This cover closes the encoder at the back of a servo motor and carries its cable connector. Splash and coolant must stay out (IP65).

Datum: the joint face on the encoder's base, and the shaft axis; angles seen from the rear.

- Base: a ring 73 mm across and 5 high, with an O-ring round it. Four M3 threads on a 90 mm circle from 58°. Its outline is an 82 mm square turned by 13°, with corners cut to 100 mm and a flat at 270°, 44 mm from the axis. It is 7 mm thick and stands on the motor's rear bracket, which reaches out past the connector's seat, so cover and connector must end less than 7 mm forward of the datum.
- Inside: a board 66 mm across, with plugs up to 23.6 mm and a loop of cable up to 31.5 mm from the datum.
- Connector at 270°: flange 41.3 mm square, four M3 screws 31.75 mm apart, body 31.8 mm across and 11.5 long with 4 mm of solder cups. Its middle is 14.5 mm from the datum, its seat 58 mm from the axis.

5,000 a year.

The connector's body is nearly as wide as the cover is deep, so it needs a neck that runs into the round body. Such a hollow shape is costly to mill and simple to cast. I choose A380 die casting, with a slide for the neck's passage and 0.5 to 2° of draft.

The body is 79 mm across with walls of about 3 mm. Its roof lies 33.5 mm from the joint inside, 2 mm above the cable loop, and 36.5 mm outside. The mouth is bored to 73 mm, 6 mm deep, with a lead-in that eases it over the O-ring.

The flange is 7 mm thick and follows the base's outline; four 3.4 mm holes take the cover screws. The joint face is milled flat.

The connector's seat is a square pad, milled for its gasket, with a rib behind each pair of screw holes, because M3 threads 7.2 mm deep need more metal than the pad has. The neck's bore is 33.2 mm at its mouth and leaves 0.7 mm round the connector's body there; its 2° of draft leave 0.3 mm at the body's inner end.

The model, in build123d:

```python
"""Encoder cover.

z runs rearward along the shaft axis, and the datum, the joint face, lies at z = 135.5. The connector faces -y.
"""

from math import cos, radians, sin, tan
from build123d import *

BRACKET_REAR = 128.5
BASE_REAR = 135.5
COVER_FLANGE_REAR = 142.5
COVER_REAR = 172
SQUARE = 130
TIE_ANGLE = 32
SPARE_ANGLE = 90 - TIE_ANGLE
FRAME_DRAFT = 0.5
DRAFT = 1
STOCK = 0.5  # machining stock on the castings
LEAD_IN = 0.5
ENCODER_Z = 150
ENCODER_PAD = 58
SHELL_22 = dict(flange=41.3, thick=3.6, pitch=31.75, thread=34.9, tpi=18, length=19.1, body=31.8, body_l=11.5, opening=35)
BASE_D = 100
COVER_D = 79
COVER_FLANGE = 82  # across the flats of cover and base
COVER_PCD = 90
NECK_D = 39
PAD_BACK = 53
PAD_RIB = (12.6, 19.2, 48.5)  # from and to across, and top
BASE_FLAT = 44  # leaves room for the cover's neck
BASE_RING = (67, 73, 5)
COVER_WALL = 3
COVER_BORE_L = 6
COVER_SEAT = (BASE_D / 2 + 0.5, BASE_FLAT + 0.5, 8)  # milled joint face: radius, flat, corner
PITCH = {3: 0.5, 4: 0.7, 6: 1.0, 8: 1.25}
CLEAR = {3: 3.4, 4: 4.5}
POINT = tan(radians(20))  # cone of a 140 degree drill
TAP_PAD = (3, 7.2, 8)


def polar(r, angle):
    return r * cos(radians(angle)), r * sin(radians(angle))


def circle_of(d, count, start):
    return [polar(d / 2, start + 360 * k / count) for k in range(count)]


def square_of(pitch):
    return [(a * pitch / 2, b * pitch / 2) for a, b in ((1, 1), (-1, 1), (-1, -1), (1, -1))]


def slope(length, angle=DRAFT):
    return length * tan(radians(angle))


def section(points):
    """A half section through the axis, from (radius, z) corners."""
    with BuildSketch(Plane.XZ) as sketch:
        Polygon(*points, align=None)
    return sketch.sketch


def inside_of(profile):
    """The room inside a bored profile."""
    return section([(0, profile[0][1]), *profile, (0, profile[-1][1])])


def facing_rear(z):
    return Plane.XY.offset(z)


def facing_front(z):
    return Plane(origin=(0, 0, z), x_dir=(1, 0, 0), z_dir=(0, 0, -1))


def facing_down(distance, z):
    """A pad that faces -y; its y runs along the motor."""
    return Plane(origin=(0, -distance, z), x_dir=(1, 0, 0), z_dir=(0, -1, 0))


def on_front(z, points):
    return [Pos(x, y, 0) * facing_front(z).location for x, y in points]


def on_pad(distance, z, points):
    return [facing_down(distance, z).location * Pos(x, y) for x, y in points]


def hole_tool(profile):
    """A hole below z = 0, from (radius, depth) corners."""
    with BuildPart() as hole:
        revolve(inside_of([(r, -depth) for r, depth in profile]), Axis.Z)
    return hole.part


def drilled(d, depth):
    return hole_tool([(d / 2, 0), (d / 2, depth)])


def tapped(d, tap_depth, drill_depth):
    core = (d - PITCH[d]) / 2
    return hole_tool([(d / 2, 0), (d / 2, tap_depth), (core, tap_depth), (core, drill_depth), (0.01, drill_depth + core * POINT)])


def cored(d, depth, angle=2):
    return hole_tool([(d / 2, 0), (d / 2 - slope(depth, angle), depth)])


def cut(tool, places):
    with Locations(*places):
        add(tool, mode=Mode.SUBTRACT)


def inside_corners(part):
    """The sharp edges at which two faces meet in a hollow angle."""
    faces_at, corners = {}, ShapeList()
    for face in part.faces():
        for edge in face.edges():
            faces_at.setdefault(edge, []).append(face)
    for edge, faces in faces_at.items():
        a, b = faces[0].normal_at(edge @ 0.5), faces[-1].normal_at(edge @ 0.5)
        if a.dot(b) < 0.6 and a.cross(b).dot(edge % 0.5) < 0:
            corners.append(edge)
    return corners


COVER_HOLES = circle_of(COVER_PCD, 4, SPARE_ANGLE)


def pad_stock(distance, z):
    with BuildSketch(facing_down(distance, z)) as sketch:
        Rectangle(60, 60)
    return sketch.sketch


COVER_FRONT = BASE_REAR - STOCK
COVER_CORE = [(BASE_RING[1] / 2 - 0.3, COVER_FRONT), (BASE_RING[1] / 2 - 1.1, COVER_REAR - COVER_WALL - 1), (BASE_RING[1] / 2 - 2.1, COVER_REAR - COVER_WALL)]
COVER_BORE = [(BASE_RING[1] / 2 + LEAD_IN, BASE_REAR), (BASE_RING[1] / 2, BASE_REAR + LEAD_IN), (BASE_RING[1] / 2, BASE_REAR + COVER_BORE_L)]
NECK_BORE_D = SHELL_22["body"] + 1.4


def neck_passage():
    mouth = ENCODER_PAD + 1
    with BuildPart() as room:
        with BuildSketch(facing_down(mouth, ENCODER_Z + 2.5)):
            RectangleRounded(29, 20, 9)
        extrude(amount=-(mouth - 29), taper=2)
        with Locations(*on_pad(mouth, ENCODER_Z, [(0, 0)])):
            add(cored(NECK_BORE_D, SHELL_22["body_l"] + 1))
        with BuildSketch(facing_down(mouth, ENCODER_Z)) as arch:
            Circle(15.5)
            Rectangle(31, 15.5, align=(Align.CENTER, Align.MAX))
            with Locations((0, -12)):
                Rectangle(NECK_D, 10, align=(Align.CENTER, Align.MAX), mode=Mode.SUBTRACT)
            fillet(arch.vertices().group_by(Axis.Y)[0], 5)
        extrude(amount=-(mouth - COVER_D / 2 - 1), taper=2)
    return room.part


def encoder_pad():
    """Square seat of the receptacle, with a rib over each pair of screw holes."""
    half, (rib_from, rib_to, rib_top) = SHELL_22["flange"] / 2, PAD_RIB
    plate = (-half, half, -ENCODER_PAD - 0.8, -PAD_BACK, half)
    bars = [(*sorted((side * rib_from, side * rib_to)), -PAD_BACK - 2, -rib_top, half - 1.7) for side in (1, -1)]
    with BuildPart() as pad:
        for x0, x1, y0, y1, reach in (plate, *bars):
            with BuildSketch(facing_rear(COVER_FRONT)) as bar:
                with Locations((x0, y0)):
                    Rectangle(x1 - x0, y1 - y0, align=Align.MIN)
            extrude(bar.sketch, amount=ENCODER_Z + reach - COVER_FRONT, dir=(0, 0, 1), taper=FRAME_DRAFT)
            extrude(bar.sketch, amount=COVER_FRONT - ENCODER_Z + reach, dir=(0, 0, -1), taper=2)
        with BuildSketch(facing_rear(COVER_FRONT)):  # wall in front of the receptacle's body
            with Locations((0, -COVER_SEAT[1] - 0.3)):
                Rectangle(2 * rib_from + 2, PAD_BACK - COVER_SEAT[1] + 1, align=(Align.CENTER, Align.MAX))
        extrude(amount=ENCODER_Z - NECK_BORE_D / 2 - 2 - COVER_FRONT, taper=2)
        with BuildSketch(facing_down(0, ENCODER_Z)):
            RectangleRounded(2 * half + 0.2, 2 * half + 0.2, 3)
        extrude(amount=SQUARE, mode=Mode.INTERSECT)
    return pad.part


def encoder_cover_casting():
    r, neck = COVER_D / 2, NECK_D / 2
    with BuildPart() as part:
        revolve(inside_of([(r, COVER_FRONT), (r - slope(COVER_REAR - COVER_FRONT), COVER_REAR)]), Axis.Z)
        fillet(part.edges().sort_by(Axis.Z)[-1], 1.5)
        with BuildSketch(facing_down(PAD_BACK + 1, ENCODER_Z)):
            with BuildLine():
                shoulder = polar(neck, 2)
                Polyline(shoulder, (neck + 0.5, COVER_FRONT - ENCODER_Z), (-neck - 0.5, COVER_FRONT - ENCODER_Z), (-shoulder[0], shoulder[1]))
                ThreePointArc((-shoulder[0], shoulder[1]), (0, neck), shoulder)
            make_face()
        extrude(amount=-24)
        fillet(inside_corners(part.part), 1.5)
        with BuildSketch(facing_rear(COVER_FRONT)) as flange:
            Rectangle(COVER_FLANGE, COVER_FLANGE, rotation=SPARE_ANGLE - 45)
            Circle(BASE_D / 2, mode=Mode.INTERSECT)
            fillet(flange.vertices(), 3)
        extrude(amount=COVER_FLANGE_REAR - COVER_FRONT, taper=2)
        add(encoder_pad())
        revolve(inside_of(COVER_CORE), Axis.Z, mode=Mode.SUBTRACT)
        add(neck_passage(), mode=Mode.SUBTRACT)
    return part.part


with BuildPart() as part:
    add(encoder_cover_casting())
    with BuildSketch(facing_rear(BASE_REAR)) as seat:
        Circle(COVER_SEAT[0])
        split(bisect_by=Plane.ZX.offset(-COVER_SEAT[1]))
        fillet(seat.vertices().group_by(Axis.Y)[0], COVER_SEAT[2])
    extrude(amount=BRACKET_REAR - BASE_REAR, mode=Mode.SUBTRACT)
    revolve(inside_of(COVER_BORE), Axis.Z, mode=Mode.SUBTRACT)
    extrude(pad_stock(ENCODER_PAD, ENCODER_Z), amount=2, mode=Mode.SUBTRACT)
    cut(tapped(*TAP_PAD), on_pad(ENCODER_PAD, ENCODER_Z, square_of(SHELL_22["pitch"])))
    cut(drilled(CLEAR[3], COVER_FLANGE_REAR - BASE_REAR), on_front(BASE_REAR, COVER_HOLES))

result = part.part
```
